The upper sliding ends of a scissor lift carry the platform on two rollers. Each roller needs a track under the platform. Datums: the vehicle's centre line, its mid-length and the face under the pallet.

- Roller: 62 in diameter, lying 193 to 222 from the centre line, its axis 41 below the face. The washer and screw head that hold it on its pin reach in to 183.5.
- The axis travels from 357 to 456 behind mid-length, stops included.
- The lift arm turns just outside the roller, from 224.5 outward.
- The platform is a 5 mm plate that ends at 272, where a stiff side rail begins.
- Load: up to 5.1 kN from each roller, upward.
- The platform must not lift off its rollers if it is pushed up or tips.
- 240 a year.

The roller pushes up on thin plate, so the track should also stiffen it. I bend one strip of 5 mm S355 into a channel that opens outward, toward the arm.

The upper leg lies against the platform plate and is 98 wide. It runs out to 272, where it is welded to the side rail, so 10 mm of steel lies over the roller.

The web stands 174 from the centre line and leaves 14 mm beside the roller, more than the 6 mm bend radius needs, and 4.5 mm beside the screw head. The lower leg turns back under the roller and holds the platform down. It ends at 220, which clears the arm by 4.5.

Inside, the channel is 65 high: the 62 mm roller touches only the upper leg, and has 3 mm of play below. The length of 160 leaves 27 mm or more beyond each end of the roller's travel.

The model, in CadQuery:

```python
"""Roller channel. x = 0 is the vehicle's centre line, y = 0 lies 410 behind its mid-length, and z = 0 is the roller's axis, 41 below the face under the pallet.
The upper leg doubles the plate out to the side rail."""

import cadquery as cq

PLATFORM_X = 272
CHANNEL_X, CHANNEL_Y, CHANNEL_T, CHANNEL_PLAY = (174, 220), (330, 490), 5, 3
ROLLER_D = 62

r = 6  # inner bend radius
R = r + CHANNEL_T

z = ROLLER_D / 2 + CHANNEL_T
bottom = -z - CHANNEL_PLAY

channel = (
    cq.Workplane("XZ")
    .moveTo(PLATFORM_X, z)
    .lineTo(CHANNEL_X[0] + R, z)
    .tangentArcPoint((-R, -R))
    .lineTo(CHANNEL_X[0], bottom + R)
    .tangentArcPoint((R, -R))
    .lineTo(CHANNEL_X[1], bottom)
    .lineTo(CHANNEL_X[1], bottom + CHANNEL_T)
    .lineTo(CHANNEL_X[0] + R, bottom + CHANNEL_T)
    .tangentArcPoint((-r, r))
    .lineTo(CHANNEL_X[0] + CHANNEL_T, z - R)
    .tangentArcPoint((r, r))
    .lineTo(PLATFORM_X, z - CHANNEL_T)
    .close()
    .extrude((CHANNEL_Y[1] - CHANNEL_Y[0]) / 2, both=True)
)

result = channel
```
